A small tilting camera housing is open at the rear, and your part closes it. It also has to keep the camera module from moving backward.

Measure from the centre of the opening, in the plane of the housing's rear edge. The opening is 12.8 mm wide and 6.4 mm high, with 0.5 mm corners. Shoulders inside stop your part 1.0 mm below the edge. The back of the 6 x 6 mm module lies 2.2 mm below the edge, centred. Its flat ribbon, 5 mm wide and 0.15 mm thick, comes out along the top side of the opening and must not be pinched when the housing tilts. The outside should end flush, because the housing turns in a close recess. The housing is ABS. We need 300,000 a year, and the camera weighs under a gram.

ABS bonds well to the ABS housing, so the plate is moulded in the same plastic and glued in. It is 12.68 x 6.28 mm, which leaves 0.06 mm all round for adhesive, and 1 mm thick, so it lands on the shoulders and ends flush. A 0.2 mm chamfer on the inner edge leads it in.

The module lies 1.2 mm farther in than the plate's inner face. A 2 mm pin of that length bridges the gap and holds the module forward. It stands 0.6 mm below centre, away from the ribbon.

The ribbon leaves by a notch in the top edge, 5.6 mm wide and just under 1 mm deep, so it has side play and is not trapped by the joint. The mould's gate is on the outer face, which keeps the glued edge clean.

CAD program (OpenSCAD, mm):

```openscad
/*
Camera back. Its pin holds the module forward, and the ribbon leaves by its notch.

The origin is the pivot on which the housing tilts; y points out of the opening, z to its top side.
The centre of the opening, in the plane of the rear edge, lies at (0, 2.4, -0.8).
*/

$fn = 96;

WALL = 1;
GLUE = 0.12;  // play of a glued seat
// about the pivot
CAMERA_W = 15;
CAMERA_Z = [-5.1, 3.5];
CAMERA_FRONT = -4.5;
CAMERA_BACK = 2.4;
CAMERA_WALL = 1.1;
SENSOR_HIGH = 2.2;
OPTIC_LONG = 2.8;
MODULE_Y = CAMERA_FRONT + OPTIC_LONG - 0.3;
RIBBON_W = 5;

LENS_Z = (CAMERA_Z[0] + CAMERA_Z[1]) / 2;

CHAMFER = 0.2;
PIN_D = 2;
PIN_DRAFT = 1;
eps = 0.01;

// A rectangle that is centred on x = 0.
module bar(width, y0, y1, radius = 0) {
    offset(r = radius)
        translate([-width / 2 + radius, y0 + radius])
            square([width - 2 * radius, y1 - y0 - 2 * radius]);
}

// Extrudes a sketch in x and z from one y down to another.
module along_y(start, end) {
    translate([0, start, 0])
        rotate([90, 0, 0])
            linear_extrude(start - end)
                children();
}

module camera_inside(grow = 0) {
    wall = CAMERA_WALL - grow;
    bar(CAMERA_W - 2 * wall, CAMERA_Z[0] + wall, CAMERA_Z[1] - wall, 0.5);
}

module plate() {
    hull() {
        along_y(CAMERA_BACK, CAMERA_BACK - WALL + CHAMFER)
            camera_inside(-GLUE / 2);
        along_y(CAMERA_BACK, CAMERA_BACK - WALL)
            offset(r = -CHAMFER)
                camera_inside(-GLUE / 2);
    }
}

module pin() {
    long = CAMERA_BACK - WALL - (MODULE_Y + SENSOR_HIGH);
    translate([0, CAMERA_BACK - WALL + eps, LENS_Z - 0.6])
        rotate([90, 0, 0])
            cylinder(
                h = long + eps,
                r1 = PIN_D / 2 + eps * tan(PIN_DRAFT),
                r2 = PIN_D / 2 - long * tan(PIN_DRAFT)
            );
}

union() {
    difference() {
        plate();
        along_y(CAMERA_BACK + eps, CAMERA_BACK - WALL - eps)
            bar(RIBBON_W + 0.6, CAMERA_Z[1] - CAMERA_WALL - 1, CAMERA_Z[1]);
    }
    pin();
}
```
